- Carries the rotor of a servo motor and drives the machine.
- Datum: shoulder of the drive end, z = 0, motor toward +z.
- Drive end: 32 k6 x 58, key 10 x 8 x 45, M12 centre thread DIN 332 D.
- Seal lips for a 38 shaft, z = 2 to 9.
- Bearings: 40 bore, z = 14 to 37, locating; 30 bore, z = 329 to 348. Each has a DIN 471 circlip on its outer side.
- Rotor core and end plates: z = 63 to 313, bores 50.00 and 49.95, shrunk on from the rear.
- Encoder: 1:10 cone, 9.25 at its mouth at z = 355.5, with a central M5 screw.
- Loads: 183.3 Nm; 2,620 N radial at z = −29; 520 N axial.
- Water and gear oil reach the seal. 2,000 a year.

C45 is strong enough and hardens where the seal runs. The shaft is turned from bar and its seats are ground between centres; the seal's track is induction hardened first, so the lips don't wear a groove.

Diameters rise from the drive end: 32, 38 for the seal, 40.01 for the bearing, 50, then a 58 collar from z = 57 to 63 that stops the rotor. Behind it one plain seat of 50.04 runs to z = 316 and grips core and plates without key or nut. The shaft then drops to 38 and 30.01, so core and plates slide on from the rear.

At 183.3 Nm the section through the keyway sees about 31 MPa of torsion. In the front circlip groove, 37.5 across, the radial load bends with 2,620 × 43 = 113 Nm, or 22 MPa. Both are low for C45, so the bearings and the standard shaft end set the sizes.

The centre in the drive end is to DIN 332 D: its cone is 18.1 at the mouth and ends in a 13 counterbore, and the M12 thread starts behind that, 9.5 from the end face. A plain cone with a 16 mouth would be 2.1 under the standard and run straight into the thread, which the grinding centre could then bruise.

The part in OpenSCAD (millimetres):

```openscad
// Shaft.

$fn = 96;
eps = 0.01;

LEAD = 0.5;
TAP_DRILL = [[3, 2.5], [4, 3.3], [5, 4.2], [6, 5], [8, 6.8], [12, 10.2]];
PILOT_FLOOR = 2;  // the seal and the motor flange's floor round it start this far behind the shaft's shoulder, clear of a hub that seats there
SEAL_BORE = 38;
SEAL_W = 7;
SEAL_END = PILOT_FLOOR + SEAL_W;
FRONT_BEARING = [40, 90, 23];  // 6308
FRONT_BEARING_X = 14;
REAR_BEARING = [30, 72, 19];  // 6306
REAR_BEARING_X = 329;
FRONT_BEARING_END = FRONT_BEARING_X + FRONT_BEARING[2];
// DIN 471: groove, thickness, width
FRONT_CLIP = [37.5, 1.75, 4.4];
REAR_CLIP = [28.6, 1.5, 3.5];
CLIP_PLAY = 0.1;
TAPER_D = 9.25;
TAPER = 0.1;
STACK_X = 68;
STACK_L = 240;
STACK_END = STACK_X + STACK_L;
CORE_BORE = 50;
CORE_GRIP = 0.04;
PLATE_T = 5;
SHAFT_D = 32;
SHAFT_L = 58;
K_FIT = 0.01;
KEY_H = 8;
KEY_L = 45;
KEY_DEPTH = 5;
KEYWAY_W = 9.96;
CENTRE_D = 12;
CENTRE_TAP = 28;
CENTRE_DRILL = 37;
CENTRE_MOUTH = 18.1;
// counterbore that keeps the grinding centre off the thread
CENTRE_RELIEF_D = 13;
CENTRE_RELIEF_L = 9.5;
TRACK_END = SEAL_END + LEAD;
COLLAR_D = 58;
COLLAR_L = 6;
NECK_D = 38;
SHAFT_END = 355.5;
COLLAR_END = STACK_X - PLATE_T;
ROTOR_END = STACK_END + PLATE_T;
CORE_END = ROTOR_END + 3;
TAPER_DEPTH = 14;
TAPER_TAP = 28;
TAPER_DRILL = 32;

// A tapped or reamed hole down from z = 0.
module blind_hole(d, depth, drill, drilled) {
    rotate_extrude()
        polygon([
            [0, eps], [d / 2, eps], [d / 2, -depth], [drill / 2, -depth],
            [drill / 2, -drilled], [0, -drilled - drill / 2 / tan(70)]
        ]);
}

module tapped(d, thread, drilled) {
    blind_hole(d, thread, lookup(d, TAP_DRILL), drilled);
}

// A 60 degree centre down from z = 0, with radius r at its mouth.
module centre(r) {
    depth = r / tan(30);
    translate([0, 0, -depth])
        cylinder(h = depth + eps, r1 = 0, r2 = r + eps * tan(30));
}

// Half section of the drive end up to the collar, without the circlip groove.
function shaft_front() =
    let (
        end = (SHAFT_D + K_FIT) / 2,
        track = SEAL_BORE / 2,
        journal = (FRONT_BEARING[0] + K_FIT) / 2,
        collar = COLLAR_END - COLLAR_L
    )
    [
        [end - 1, -SHAFT_L], [end, 1 - SHAFT_L], [end, 0],
        [track - LEAD, 0], [track, 2 * LEAD], [track, TRACK_END],
        [journal - LEAD + 0.2, TRACK_END], [journal, TRACK_END + LEAD - 0.2], [journal, FRONT_BEARING_END],
        [CORE_BORE / 2 - LEAD, FRONT_BEARING_END], [CORE_BORE / 2, FRONT_BEARING_END + LEAD], [CORE_BORE / 2, collar],
        [COLLAR_D / 2 - LEAD, collar], [COLLAR_D / 2, collar + LEAD], [COLLAR_D / 2, COLLAR_END]
    ];

// Half section from the collar up to the encoder end.
function shaft_rear() =
    let (
        journal = (REAR_BEARING[0] + K_FIT) / 2,
        core = (CORE_BORE + CORE_GRIP) / 2
    )
    [
        [core, COLLAR_END], [core, CORE_END - 3 * LEAD], [core - LEAD, CORE_END],
        [NECK_D / 2, CORE_END], [NECK_D / 2, REAR_BEARING_X - LEAD], [NECK_D / 2 - LEAD, REAR_BEARING_X],
        [journal, REAR_BEARING_X], [journal, SHAFT_END - 1], [journal - 1, SHAFT_END]
    ];

// diameter, start, end
CLIP_GROOVES = [
    [FRONT_CLIP[0], FRONT_BEARING_X - FRONT_CLIP[1] - CLIP_PLAY, FRONT_BEARING_X],
    [REAR_CLIP[0], REAR_BEARING_X + REAR_BEARING[2], REAR_BEARING_X + REAR_BEARING[2] + REAR_CLIP[1] + CLIP_PLAY]
];

module clip_groove(d, start, end) {
    rotate_extrude()
        translate([d / 2, start])
            square([d / 2, end - start]);
}

module keyway() {
    translate([SHAFT_D / 2 - KEY_DEPTH, 0, -SHAFT_L / 2])
        rotate([0, 90, 0])
            linear_extrude(KEY_H)
                hull()
                    for (side = [-1, 1])
                        translate([side * (KEY_L - KEYWAY_W) / 2, 0])
                            circle(d = KEYWAY_W);
}

mouth = TAPER_D / 2;
foot = (TAPER_D - TAPER * TAPER_DEPTH) / 2;

difference() {
    rotate_extrude()
        polygon(concat([[0, -SHAFT_L]], shaft_front(), shaft_rear(), [[0, SHAFT_END]]));

    for (g = CLIP_GROOVES)
        clip_groove(g[0], g[1], g[2]);

    // drive end
    translate([0, 0, -SHAFT_L])
        rotate([180, 0, 0]) {
            tapped(CENTRE_D, CENTRE_TAP, CENTRE_DRILL);
            centre(CENTRE_MOUTH / 2);
            translate([0, 0, -CENTRE_RELIEF_L])
                cylinder(h = CENTRE_RELIEF_L + eps, d = CENTRE_RELIEF_D);
        }

    // encoder end
    translate([0, 0, SHAFT_END]) {
        translate([0, 0, -TAPER_DEPTH])
            cylinder(h = TAPER_DEPTH + eps, r1 = foot, r2 = mouth + eps * TAPER / 2);
        tapped(5, TAPER_TAP, TAPER_DRILL);
        centre(mouth + LEAD);
    }

    keyway();
}
```
